A robot arm carries paper cups of hot drink, always upright, and must set them down without any moving gripper. The part that touches the cup is wanted.

- Cups: 300 to 400 ml, 90 mm at the rim, 60 mm at the foot, evenly tapered; up to 0.5 kg full.
- The arm can lower the part once the cup stands on the counter, then draw it back horizontally. It must not tip the cup.
- While carried and swung, the cup must not slip out sideways.
- It is fixed to a stem with a flat top face 8 mm wide. The stem ends 50 mm from the cup's axis and has M3 threads 55 and 67 mm from it, screwed from above. From 74 mm on, the stem rises above that face.
- It is wiped daily, splashed with drinks, and exchanged when damaged.
- 80 a year.

The cup's own taper can do the gripping. A ring with an 80 mm bore stops the cup two thirds of the way up from its foot. With the cup standing, the ring is lowered to where the cup is narrower than 68 mm, about a quarter of the way up, and a 68 mm gap in front lets it draw off.

At the 80 mm level the ring still embraces 360° − 2 × asin(34/40) = 244° of the cup. That is more than half, so the cup can't slip out while carried. A rounded lug stands on the outside of the ring at each tip, but doesn't cover it: a plain corner would run out 2 mm past the lug in a 42° point, which can catch a cloth or a finger at the daily wipe. So that corner has a radius of 1 mm in the outline, and the tip ends 0.3 mm past the lug.

The shape is flat, so it is laser cut from 10 mm 6061-T6, tumbled to take off sharp edges and anodised black.

The ring is 6 mm wide and 10 mm high. Its tang is milled from below to 5 mm, so that the stem lies under it and doesn't add its full depth. At the inner screw hole a full cup gives 4.9 N × 55 mm = 270 N·mm, or about 4 MPa. Two 3.4 mm holes in line take the screws.

The model, in build123d:

```python
"""Cup ring."""

from build123d import *

RING_AT, RING_BORE, RING_WALL, RING_GAP, RING_HIGH, TANG = (137, -63), 80, 6, 68, 10, 5
RING_SCREWS = (70, 82)
CLEAR = {3: 3.4, 4: 4.5, 5: 5.5, 6: 6.6}
MOUTH = 0.3


def rounds(points, diameter, z0, z1, mode=Mode.ADD):
    """Cylinders along z in the part that is being built."""
    with Locations(*[(p[0], p[1], (z0 + z1) / 2) for p in points]):
        Cylinder(diameter / 2, abs(z1 - z0), mode=mode)


def holes(points, diameter, z0=-200, z1=200):
    rounds(points, diameter, z0, z1, Mode.SUBTRACT)


def block(x, y, z, mode=Mode.ADD):
    """A box between two values on each axis."""
    with Locations((sum(x) / 2, sum(y) / 2, sum(z) / 2)):
        Box(abs(x[1] - x[0]), abs(y[1] - y[0]), abs(z[1] - z[0]), mode=mode)


def mouths(points, diameter, z, way):
    """Lead-in chamfers on bores that go in from z along `way`."""
    add([Solid.make_cone(diameter / 2 + MOUTH, diameter / 2 - MOUTH, 2 * MOUTH, Plane((p[0], p[1], z), z_dir=(0, 0, way))) for p in points], mode=Mode.SUBTRACT)


FITS = ("ream", "bore")


def plate(blank, lane, features=(), faces=(0, 1)):
    """Reamed and bored holes have a lead-in on these faces."""
    with BuildPart() as part:
        extrude(Pos(0, 0, lane[0]) * blank, lane[1] - lane[0], dir=(0, 0, 1))
        for kind, diameter, points in features:
            if kind == "slot":
                with BuildSketch(Plane.XY.offset(lane[0])):
                    for a, b in points:
                        SlotCenterPoint(((a[0] + b[0]) / 2, (a[1] + b[1]) / 2), b, diameter)
                extrude(amount=lane[1] - lane[0], mode=Mode.SUBTRACT)
            else:
                holes(points, diameter)
            for face in faces if kind in FITS else ():
                mouths(points, diameter, lane[face], 1 - 2 * face)
    return part.part


CUP_RING_HOLES = [("drill", CLEAR[3], [(x - RING_AT[0], 0) for x in RING_SCREWS])]
TANG_SPAN, TANG_WIDE = (64 - RING_AT[0], -RING_BORE / 2 - RING_WALL - 2), 18


def cup_ring_blank():
    """A paper cup of 300 to 400 ml seats on its taper; once the cup stands, the ring sinks and the gap lets its foot out."""
    middle = (RING_BORE + RING_WALL) / 2
    with BuildSketch() as blank:
        Circle(RING_BORE / 2 + RING_WALL)
        with Locations((TANG_SPAN[0] / 2, 0)):
            RectangleRounded(-TANG_SPAN[0], TANG_WIDE, 3)
        fillet(blank.vertices().filter_by(lambda v: TANG_SPAN[1] < v.X < 0), 8)
        with Locations(*[(22, side * (middle - 3)) for side in (-1, 1)]):
            RectangleRounded(14, 9, 2)  # lugs at the tips
        Circle(RING_BORE / 2, mode=Mode.SUBTRACT)
        Rectangle(60, RING_GAP, align=(Align.MIN, Align.CENTER), mode=Mode.SUBTRACT)
        fillet(blank.vertices().filter_by(lambda v: v.X > 30), 1)  # the tips' points, which run out past the lugs
    return blank.sketch


with BuildPart() as part:
    add(plate(cup_ring_blank(), (-RING_HIGH, 0), CUP_RING_HOLES))
    block((TANG_SPAN[0] - 1, TANG_SPAN[1]), (-30, 30), (-RING_HIGH, -TANG), Mode.SUBTRACT)

result = part.part
```
